This part is the root of a prosthetic hand: it holds the drive that flexes the wrist by 60° each way, and the hand is bolted to it. From the flexion axis, the palm frame is a plate 4 mm thick whose inner face lies in the axis plane; it begins at 15 mm and has four countersunk M3 screws in a row at 19.5 mm, 7.2 mm apart and centred 1 mm to the little finger's side. The back cover adds an M2 screw at 13.1 mm, 11 mm to the same side. The drive's output face lies 14 mm to the thumb side of centre, and from there the reducer and stator, 22 mm across, and an end cap fill 29.5 mm; the reducer has four 3.2 mm lugs on an 18.2 mm circle, and the stator's leads come out sideways. Three evenly spaced 1.5 mm pins hold the cap, 27.7 mm from the output face. The gimbal clears 25 mm round the axis, and its stop ears stand 14 to 16 mm to the thumb side of centre; they reach from its cheek, 10 mm in radius, to 13 mm from the axis, and stop a lug 8 mm wide at 61°. The hand may carry 157 N at 50 mm, 30 mm in front of the plate; the drive gives 8 N m.

The hand's load and the drive's reaction meet here, so barrel, neck and bolting tab are milled from one piece of 7075-T6.

The barrel is 24 mm outside and 22 mm inside, which leaves 0.5 mm to the gimbal. A lip 1 mm thick closes its output end, and four notches in it take the reducer's lugs, so the torque doesn't rest on adhesive. The slot for the leads is open to the other end: the stator slides in with its wires attached.

The palm frame butts on a shoulder at 15 mm and lies on a tab 5 mm thick and 29 mm wide. Through the screw holes, the tab's weakest section, 157 N on a lever of 41 mm gives 6 × 6,440 / (17 × 5²) = 91 MPa, even without help from the frame.

A lug of 8 × 2.6 mm on the barrel's end meets the gimbal's ears. At 8 N m it takes 8 / 0.0117 = 680 N, or 33 MPa in shear. The hand's load can push the same way with 157 × 0.0583 = 9.2 N m; together that is 17.2 / 0.0117 = 1,470 N, or 71 MPa, which 7075-T6 still bears well.

The model, in FreeCAD:

```python
"""Flexion housing."""

import math
import FreeCAD as App
import Part
from FreeCAD import Vector

BARREL_D, BARREL_BORE, BARREL_Z, BARREL_END = 24, 22, 0.5, 29.5
WRIST_LIP = 18
WRIST_LIP_Z = 1.5
LEAD_ANGLE, LEAD_Z, LEAD_SLOT = 40, 23.5, 3.6  # open to the barrel's mouth, so that the stator slides in with its leads
CAP_PIN_Z = 27.7
CAP_PIN_ANGLES = (80, 200, 320)
TORQUE_LUG_D, TORQUE_CIRCLE = 3.2, 18.2  # four lugs of the reducer lie in notches of the barrel's lip
FLEXION_FACE = -14
FLEXION_LUG_T, FLEXION_LUG_HALF, FLEXION_LUG_Z = 2, 4, (10.4, 13)  # it meets the ears of the gimbal's cheek
PIN_D = 1.5
COVER_SCREWS = [(-16.5, 44), (4, 43.5), (25.5, 43), (-31.5, 29), (-31, 5), (11, 13.1)]
PALM_T, NECK_TOP, TAB_TOP, TAB_T = 4, 15, 24, 5
PALM_BOLTS = [(x, 19.5) for x in (-9.8, -2.6, 4.6, 11.8)]


def polar(r, angle):
    """The point at r, turned by angle from the second axis toward the first."""
    return r * math.sin(math.radians(angle)), r * math.cos(math.radians(angle))


def circle_of(d, angles):
    return [polar(d / 2, a) for a in angles]


TORQUE_LUGS = circle_of(TORQUE_CIRCLE, range(45, 360, 90))
X = Vector(1, 0, 0)
Y = Vector(0, 1, 0)
Z = Vector(0, 0, 1)

# The barrel's own frame has z along the barrel; in the hand its x, y, z lie along Y, Z, X
IN_HAND = App.Placement(Vector(FLEXION_FACE, 0, 0), App.Rotation(Vector(1, 1, 1), 120))


def barrel_cavity():
    """The hole in the lip, the bore and the chamfer at its mouth."""
    return [
        Part.makeCylinder(WRIST_LIP / 2, BARREL_END),
        Part.makeCylinder(BARREL_BORE / 2, BARREL_END - WRIST_LIP_Z, Vector(0, 0, WRIST_LIP_Z)),
        Part.makeCone(BARREL_BORE / 2, BARREL_BORE / 2 + 0.3, 0.3, Vector(0, 0, BARREL_END - 0.3)),
    ]


def barrel_openings():
    """The slot for the leads, the holes for the cap's pins and the notches for the reducer's lugs."""
    slot = Part.makeBox(LEAD_SLOT, 4, BARREL_END - LEAD_Z + LEAD_SLOT,
                        Vector(-LEAD_SLOT / 2, BARREL_BORE / 2 - 2, LEAD_Z - LEAD_SLOT / 2))
    slot.rotate(Vector(0, 0, 0), Z, -LEAD_ANGLE)
    openings = [slot]
    for angle in CAP_PIN_ANGLES:
        start = Vector(*polar(BARREL_D / 2 - 2, angle), CAP_PIN_Z)
        openings.append(Part.makeCylinder(PIN_D / 2, 4, start, Vector(*polar(1, angle), 0)))
    for spot in TORQUE_LUGS:
        openings.append(Part.makeCylinder(TORQUE_LUG_D / 2, WRIST_LIP_Z - BARREL_Z, Vector(*spot, BARREL_Z)))
    return openings


ends = (FLEXION_FACE + BARREL_Z, FLEXION_FACE + BARREL_END)
length = ends[1] - ends[0]

barrel = Part.makeCylinder(BARREL_D / 2, length, Vector(ends[0], 0, 0), X)
corners = [(-PALM_T, 0), (TAB_T, 0), (TAB_T, TAB_TOP), (0, TAB_TOP), (0, NECK_TOP), (-PALM_T, NECK_TOP)]
profile = Part.makePolygon([Vector(ends[0], y, z) for y, z in corners + corners[:1]])
palm = Part.Face(profile).extrude(X * length)
lug = Part.makeBox(ends[0] - FLEXION_FACE + FLEXION_LUG_T, 2 * FLEXION_LUG_HALF, FLEXION_LUG_Z[1] - FLEXION_LUG_Z[0],
                   Vector(FLEXION_FACE - FLEXION_LUG_T, -FLEXION_LUG_HALF, FLEXION_LUG_Z[0]))
part = barrel.fuse(palm).fuse(lug).removeSplitter()

for tool in barrel_cavity() + barrel_openings():
    part = part.cut(tool.transformed(IN_HAND.toMatrix()))
for x, z in PALM_BOLTS:
    part = part.cut(Part.makeCylinder(3 / 2, TAB_T, Vector(x, 0, z), Y))
for x, z in COVER_SCREWS[-1:]:
    part = part.cut(Part.makeCylinder(2 / 2, PALM_T + TAB_T, Vector(x, -PALM_T, z), Y))

result = part.removeSplitter()
Part.show(result)
```
